- Stands behind the rubber pad of a robot's end stop, one for each direction of turn: 800 a year, plus spares.
- In normal use it carries 52 kN, the drive's peak force, without lasting damage.
- In a runaway, with the drive already cut off, it must absorb 3.1 kJ by itself, once, and is then replaced.
- It stands on a cast-iron lug with a central M10 thread. Counted from that face, the moving stop arrives at 82 mm.
- The pad takes the last 12 mm. It plugs 8 mm deep into the free end, and is sold for all common tube sizes.
- The force comes along the axis at first touch. The stop swings on a radius of 210 mm, so its face has tipped by 12° once the sleeve has folded by 43 mm.
- The stop is part of a steel ring that runs round the sleeve. At the closest it leaves 4 mm beside the sleeve toward the pivot, and 8 mm on the far side.
- Closed in behind a sheet cover, mostly dry, with some dust.

Two loads pull in opposite directions: the sleeve must stay elastic at 52 kN, yet fold before anything costly breaks. A thin tube of soft steel does both, because it buckles into rings at a nearly steady force.

At 40 mm outside with a 3 mm wall, the section is 349 mm². At its nominal 235 MPa, S235 yields there at 349 × 235 = 82 kN, half as much again as the drive can push; at the 215 MPa guaranteed for bar over 40 mm thick, it still stands 75 kN. I expect folding at about 85 kN. Over 43 mm that takes up a good 3.6 kJ, more than the 3.1 kJ asked; a crush test has to confirm it. The sum holds for a straight push with free room for the folds. Here the stop tips by 43 / 210 rad = 12° on the way, and the folds have to be expected to rub on its ring: each arm of a fold is about 1.76 × √(18.5 × 3 / 2) = 9 mm long, and some two thirds of that, 6 mm, stand out from the tube, where the ring leaves 4 mm. So the test needs the real swing, with the ring in place.

The length is 82 − 12 = 70 mm. A floor 8 mm thick, with an 11 mm hole, lets one M10 screw hold the sleeve from inside, so a folded one is changed quickly. It is turned and bored from bar in one piece with its floor, then oiled. Hardening would spoil it, since it has to fold without cracking.

The part in CadQuery (millimetres):

```python
"""Crush sleeve."""

import cadquery as cq

LEAD = 0.5  # lead-in chamfer
CLEAR = {3: 3.4, 4: 4.5, 5: 5.5, 6: 6.6, 8: 9, 10: 11, 12: 13.5, 16: 17.5, 20: 22}

CRUSH_D = 40
CRUSH_WALL = 3
CRUSH_L = 70
CRUSH_FLOOR = 8
CRUSH_SCREW = 10

sleeve = (
    cq.Workplane("XY")
    .circle(CRUSH_D / 2)
    .extrude(CRUSH_L)
    .faces("<Z")
    .chamfer(LEAD)
    .faces(">Z")
    .workplane()
    .cboreHole(CLEAR[CRUSH_SCREW], CRUSH_D - 2 * CRUSH_WALL, CRUSH_L - CRUSH_FLOOR)
    .faces(">Z")
    .chamfer(LEAD)
)

result = sleeve
```
